Totes 400 mm wide slide through a lane in the middle of a rack shuttle. This wall separates the lane from the machinery at one end, and takes knocks but no steady load. Measure x from the lane's middle, y along it and z from the rail, in mm.

Eight posts with M4 threads end at x 220, at y 151, 132, 61 and −140, each at z 137 and 156. Upright fingers pass along the whole lane out to x 214.5, and their holders pass underneath with their tops at z 129. Above, a hood begins at z 175. Its face lies at x 216 as far as y ±238, slants to x 228 at y ±272, and runs on to y ±340. The wall should continue that face. We build 600 a year, for dry indoor use.

Posts at x 220 and a hood face at x 216 leave exactly 4 mm, so the wall is 4 mm 5052 sheet, laser-cut and powder-coated. That is stiff enough for knocks from totes.

Two shallow bends at each end, about 19°, carry the face from 216 out to 228 under the hood's slant. The wall stops at y ±339, 1 mm short of the hood's side. It stands from z 130 to 173, which leaves 1 mm over the finger holders and 2 mm under the hood.

The fingers pass only 1.5 mm from the face, so all eight screws are countersunk. Between y 200 and 300 on each side the lower edge steps up by as much as 6 mm. Cut edges are broken by 0.3 mm, as hands and totes meet them.

The model, in FreeCAD:

```python
"""Inner wall."""

import math
import FreeCAD as App
import Part
from FreeCAD import Vector

CLEAR = {3: 3.4, 4: 4.5, 5: 5.5, 6: 6.6}
SUNK_HEAD = 2.24  # ISO 10642: head over thread
EDGE_BREAK = 0.3  # pieces too long to tumble have their cut edges brushed off so far
HALF_W = 340
WALL_X = 216
FLARE_X = 228
FLARE_Y = (238, 272)
HOOD_R = 5
GAP = 1
WALL_T, WALL_Z = 4, (130, 173)
WALL_STEP_Y, WALL_STEP = (200, 230, 300), 6  # a stretch on each side reaches less far down, by up to 6
WALL_SCREWS = [(y, z) for y in (151, 132, 61, -140) for z in (137, 156)]
RAIL_X = (260, 266)
AFT = Vector(-1, 0, 0)
SIDES = (1, -1)


def countersunk(size, depth, place, axis):
    """A screw hole to cut away, sunk into the face at place that looks along axis."""
    hole = Part.makeCylinder(CLEAR[size] / 2, depth, place, -axis)
    head = Part.makeCone(size * SUNK_HEAD / 2, size / 2, size * (SUNK_HEAD - 1) / 2, place, -axis)
    return hole.fuse(head)


def outline(corners):
    """A flat face through corners, each a point and the radius that rounds it."""
    points = [p for p, r in corners]
    bends = []
    for i, (p, r) in enumerate(corners):
        if not r:
            bends.append((p, p, p))
            continue
        a = (points[i - 1] - p).normalize()
        b = (points[(i + 1) % len(points)] - p).normalize()
        half_angle = a.getAngle(b) / 2
        reach = r / math.tan(half_angle)
        middle = p + (a + b).normalize() * (r / math.sin(half_angle) - r)
        bends.append((p + a * reach, middle, p + b * reach))
    edges = []
    for i, (first, middle, last) in enumerate(bends):
        if corners[i][1]:
            edges.append(Part.Arc(first, middle, last).toShape())
        edges.append(Part.LineSegment(last, bends[(i + 1) % len(bends)][0]).toShape())
    return Part.Face(Part.Wire(edges))


def folded(points, thickness, radius):
    """The section of a folded sheet: one face follows the points, the metal lies to their left."""
    ways = [(b - a).normalize() for a, b in zip(points, points[1:])]
    lefts = [Vector(-w.y, w.x, 0) for w in ways]
    back = [p + (a + b) * (thickness / (1 + a.dot(b))) for p, a, b in zip(points, lefts[:1] + lefts, lefts + lefts[-1:])]
    turns = [0, *[math.copysign(1, a.cross(b).z) for a, b in zip(ways, ways[1:])], 0]
    face = [(p, abs(t) * radius + (t > 0) * thickness) for p, t in zip(points, turns)]
    other = [(p, abs(t) * radius + (t < 0) * thickness) for p, t in zip(back, turns)]
    return outline(face + other[::-1])


half = [(FLARE_X, HALF_W - GAP), (FLARE_X, FLARE_Y[1]), (WALL_X, FLARE_Y[0])]
line = half + [(x, -y) for x, y in reversed(half)]
section = folded([Vector(x, y, WALL_Z[0]) for x, y in line], WALL_T, HOOD_R)
wall = section.extrude(Vector(0, 0, WALL_Z[1] - WALL_Z[0]))

(start, top, end), low = WALL_STEP_Y, WALL_Z[0]
for s in SIDES:  # the lower edge steps up, then slopes back down toward the wall's end
    step = outline([
        (Vector(0, s * start, low), 0),
        (Vector(0, s * start, low + WALL_STEP), 2),
        (Vector(0, s * top, low + WALL_STEP), 0),
        (Vector(0, s * end, low), 0),
    ])
    wall = wall.cut(step.extrude(Vector(RAIL_X[0], 0, 0)))

for y, z in WALL_SCREWS:
    wall = wall.cut(countersunk(4, WALL_T, Vector(WALL_X, y, z), AFT))

# The sheet's cut edges on both faces, but not its round holes, its bend lines or the edges across its thickness
cut_edges = [
    e for e in wall.Edges
    if len(e.Vertexes) > 1
    and e.Length > WALL_T + 0.1
    and (e.BoundBox.YLength > 0.1 or abs(e.CenterOfMass.y) > HALF_W - GAP - 0.1)
]
wall = wall.makeChamfer(EDGE_BREAK, cut_edges)

result = wall
Part.show(result)
```
